A control link moves a helicopter blade's pitch by this lever on the blade grip. Coordinates in mm: x along the lever's side of the grip, y from the grip's turning axis, z = 0 in the lever's middle plane.

- Link ball: centre at (0, -33). Its M2.5 screw runs along x, and the ball seats at x = 5.
- Grip: a flat at y = -13, with M3 threads at x = 55 and 64.5. A keyway along x, 5 mm wide and 1.5 mm deep, is centred on z = 0 and runs from x = 48 to 70.
- Hub: a 24 mm barrel round the axis, up to x = 45. A screw's head or its nutted end, near x = 17, reaches as far as y = -20.8.
- The blade's angle must not shift in the screws' clearance.
- Load along z: 17 N, reversing at 1,600 rpm; 370 N in a jam.
- 300 a year, used outdoors.

The lever has to run slantwise past the hub, from a ball 33 mm off the axis to a flat only 13 mm off it. It is milled as one flat piece of 7075-T6, 9 mm high in the direction of the load.

Two M3 screws in 3.4 mm holes could let the arm slip and upset the blade's angle. A tongue, 4.95 mm wide and 1.4 mm high, therefore fits the keyway with 0.05 mm of play and sets the angle. The screws only clamp.

Beside the grip the arm is 4.5 mm thick. In a jam the first screw's section sees 370 x 55 = 20,400 N mm. With the hole taken out it has 57 mm³, so about 360 MPa of bending, against a yield near 480 MPa; twist takes part of that margin. The running load gives under 20 MPa.

The ball's end is a block, 8 mm wide, with an M2.5 thread 5.5 mm deep.

The part in build123d (millimetres):

```python
"""Pitch arm. x from its ball toward the grip, y from the grip's turning axis."""

import math
from build123d import *

CLEAR = {2.5: 2.9, 3: 3.4, 4: 4.5, 6: 6.6}  # clearance holes, ISO 273
PITCH = {2.5: 0.45, 3: 0.5, 4: 0.7, 5: 0.8, 6: 1}  # coarse threads
CORNER = 3.5  # inside corners of the milled outline
INNER_R = 33
BALL_STAND = 5
GRIP_FLAT = 13
PITCH_ARM_H, PITCH_ARM_T, PITCH_SCREW_XS = 9, 4.5, (55, 64.5)
TONGUE_W, TONGUE_H, TONGUE_PLAY = 5, 1.5, 0.05  # a tongue on the pitch arm fits a keyway in the grip
X = Vector(1, 0, 0)
Y = Vector(0, 1, 0)


def tan(degrees):
    return math.tan(math.radians(degrees))


def facing(at, way):
    """A place whose z points that way."""
    return Plane(at, z_dir=way).location


def outline(points, radius=0):
    """A polygon with rounded corners; a third number in a point is that corner's own radius."""
    area = sum(a[0] * b[1] - b[0] * a[1] for a, b in zip(points, points[1:] + points[:1]))
    points = points if area > 0 else points[::-1]
    with BuildSketch(mode=Mode.PRIVATE) as shape:
        Polygon(*[p[:2] for p in points], align=None)
        for p in points:
            if r := (p[2] if len(p) > 2 else radius):
                fillet(shape.vertices().sort_by_distance((*p[:2], 0))[0], r)
    return shape.sketch


def prism(sketch, start, end, plane=Plane.XY, mode=Mode.ADD):
    """Extrudes a sketch, or several, between two levels over a plane."""
    faces = [plane.offset(start) * face for one in (sketch if isinstance(sketch, list) else [sketch]) for face in one.faces()]
    extrude(faces, amount=end - start, dir=plane.z_dir, mode=mode)


def drill(profile, at, way):
    """Takes a tool of that profile out at a point, or at each of a list of points."""
    tool = Solid.revolve((Plane.XZ * outline(profile)).face(), 360, Axis.Z)
    with Locations(*[facing(p, way) for p in (at if isinstance(at, list) else [at])]):
        add(tool, mode=Mode.SUBTRACT)


def bore(at, way, d, depth, chamfer_by=0):
    """A flat-ended hole from a point on a face, with a lead-in or a countersink."""
    mouth = [(d / 2 + chamfer_by, 0), (d / 2, chamfer_by)] if chamfer_by else [(d / 2, 0)]
    drill([(0, 0), *mouth, (d / 2, depth), (0, depth)], at, way)


def tapped(at, way, size, depth):
    """A blind thread, and the tap drill's hole beyond it."""
    core, end = (size - PITCH[size]) / 2, depth + 2 * PITCH[size]
    drill([(0, 0), (size / 2, 0), (size / 2, depth), (core, depth), (core, end), (0, end + core / tan(59))], at, way)


inner, outer, tip = -GRIP_FLAT, -GRIP_FLAT - PITCH_ARM_T, PITCH_SCREW_XS[1] + 4
plan = [(tip, inner), (47, inner, 6), (13, -INNER_R + 4, CORNER), (BALL_STAND, -INNER_R + 4), (BALL_STAND, -INNER_R - 4), (15, -INNER_R - 4, 4), (49.5, outer, CORNER), (tip, outer, 1.5)]
with BuildPart() as arm:
    prism(outline(plan), -PITCH_ARM_H / 2, PITCH_ARM_H / 2)
    prism(outline([(49, inner), (tip, inner), (tip, inner + TONGUE_H - 0.1), (51.5, inner + TONGUE_H - 0.1)]), (TONGUE_PLAY - TONGUE_W) / 2, (TONGUE_W - TONGUE_PLAY) / 2)
    tapped((BALL_STAND, -INNER_R, 0), X, 2.5, 5.5)
    for x in PITCH_SCREW_XS:
        bore((x, outer, 0), Y, CLEAR[3], PITCH_ARM_T + TONGUE_H)

result = arm.part
```
